- Job: when the door of a robot's collar shuts, this piece pulls the collar down onto the tapered spigot of an ultrasound probe.
- Datum: x outward from the probe's axis, y across, z up from the probe's face.
- Spigot groove: floor at x = 5, bottom at z = 143.9. Its ceiling passes through x = 7.95, z = 150 and falls toward the axis at 40°.
- Door pocket: opens at x = 9.8, floor at x = 16.3; 6.1 mm wide about y = -0.3, from z = 144.6 to 151.0, drafted 0.6°.
- Spring on the pocket's floor at z = 147.7: 4 mm outside, 0.6 mm wire, 7.1 mm long when fitted, 14 N.
- An upright 1.5 mm pin at x = 11.6, y = -3.2 must limit travel to 1 mm inward and 0.8 mm outward.
- 1,000 a year, handled daily, no lubrication.

The piece must slide dry under 14 N, so it is moulded in acetal. Its nose carries the same 40° slope as the groove's ceiling and bears on it as a face. With friction of 0.2 on slope and pocket, the spring draws the collar down with 14 / (tan 51° + 0.2), about 10 N.

The body is 5.8 mm wide and 6 mm high. Two legs, 0.9 mm thick, run back above and below the spring. They leave 4.2 mm for its 4 mm coils and guide the wedge deep in the pocket. A 2.6 mm pip centres the spring.

The legs end at x = 15.4, so 0.1 mm remains to the pocket's floor after 0.8 mm of outward travel. A side notch 3.3 mm long meets the 1.5 mm pin and gives exactly the 1.8 mm of travel. The mould parts through the middle, along the pip.

The model, in build123d:

```python
"""Probe wedge. Its spring lies between its legs, and a pin in their notches ends its travel."""

from math import radians, tan
from build123d import *

PIN_D = 1.5
DOOR_SPRING_D = 4
PROBE_ROWS = [(-1, 12, 24.5, 3.2), (4, 13.2, 26.3, 3.2), (10, 14.6, 27.2, 3.2), (16, 15.3, 27.5, 3.2), (22, 15.3, 27, 3.2), (28, 14.9, 24.8, 3.1),
              (34, 14, 20, 2.9), (40, 13.4, 17.5, 2.7), (47, 13.2, 17.2, 2.6), (56, 13.7, 18, 2.6), (68, 14.4, 18.8, 2.6), (82, 14.6, 19, 2.6),
              (97, 14.4, 18.7, 2.6), (110, 13.7, 17.7, 2.6), (120, 12.9, 16.3, 2.6), (127, 12.3, 15.3, 2.6), (133, 11.2, 13.3, 2.7), (138, 9.6, 10.2, 3)]
SPIGOT_BASE = PROBE_ROWS[-1][0]
SPIGOT_HALF = 9
SPIGOT_TAPER = 5
GROOVE_Z = (143.9, 150)
GROOVE_RAMP = 40
DOOR_SKIN = 16.3
CLAMP_TIP, CLAMP_SEAT, CLAMP_Y, CLAMP_HALF, CLAMP_Z, CLAMP_LEG = 6.3, 9.2, -0.3, 2.9, (144.7, 150.7), 0.9  # the probe's wedge
CLAMP_PIN, CLAMP_TRAVEL = (11.6, CLAMP_Y - CLAMP_HALF), (-0.8, 1)  # it follows a taper that seats 0.57 high or low
ALONG_X, ALONG_Y = Plane.YZ, Plane.ZX  # sketches in (y, z) and in (z, x)


def outline(*corners):
    """A polygon; a corner is (x, y) or (x, y, radius)."""
    with BuildSketch() as s:
        Polygon(*[c[:2] for c in corners], align=None)
        for x, y, radius in (c for c in corners if len(c) > 2 and c[2]):
            fillet(s.vertices().sort_by_distance((x, y, 0))[0], radius)
    return s.sketch


def rect(x0, x1, y0, y1, r=0):
    return outline((x0, y0, r), (x1, y0, r), (x1, y1, r), (x0, y1, r))


def discs(d, *centres):
    with BuildSketch() as s:
        with Locations(*(centres or [(0, 0)])):
            Circle(d / 2)
    return s.sketch


def pad(sketch, start, end, draft=0, on=Plane.XY, mode=Mode.ADD):
    """Extrudes the sketch from start to end; with draft it narrows toward end."""
    for face in sketch.faces():
        solid = Solid.extrude(face, (0, 0, abs(end - start)))
        if draft:
            solid = solid.draft(solid.faces().filter_by(Axis.Z, reverse=True), Plane.XY, draft)
        add(on.offset(start) * (solid if end > start else solid.mirror(Plane.XY)), mode=mode)


def cut(sketch, start, end, draft=0, on=Plane.XY):
    pad(sketch, start, end, draft, on, Mode.SUBTRACT)


def spigot_taper(z):
    return (z - SPIGOT_BASE) * tan(radians(SPIGOT_TAPER))


def groove_ceiling(half):
    return GROOVE_Z[1] + (half - SPIGOT_HALF + spigot_taper(GROOVE_Z[1])) * tan(radians(GROOVE_RAMP))


CLAMP_MID, CLAMP_PIP = sum(CLAMP_Z) / 2, DOOR_SPRING_D - 1.4

(low, high), (back, forward), (pin_x, pin_y), nose = CLAMP_Z, CLAMP_TRAVEL, CLAMP_PIN, groove_ceiling(CLAMP_TIP)
end, crest = DOOR_SKIN + back - 0.1, CLAMP_TIP + (high - nose) / tan(radians(GROOVE_RAMP))
side = outline((low, CLAMP_TIP, 0.5), (nose, CLAMP_TIP, 0.3), (high, crest), (high, end), (high - CLAMP_LEG, end), (high - CLAMP_LEG, CLAMP_SEAT),
               (low + CLAMP_LEG, CLAMP_SEAT), (low + CLAMP_LEG, end), (low, end))
with BuildPart() as p:
    pad(side, CLAMP_Y - CLAMP_HALF, CLAMP_Y + CLAMP_HALF, on=ALONG_Y)
    pad(discs(CLAMP_PIP, (CLAMP_Y, CLAMP_MID)), CLAMP_SEAT, CLAMP_SEAT + 1.5, on=ALONG_X)
    cut(rect(pin_x - PIN_D / 2 + back, pin_x + PIN_D / 2 + forward, pin_y - 1, pin_y + PIN_D / 2 + 0.1), low, high)

result = p.part
```
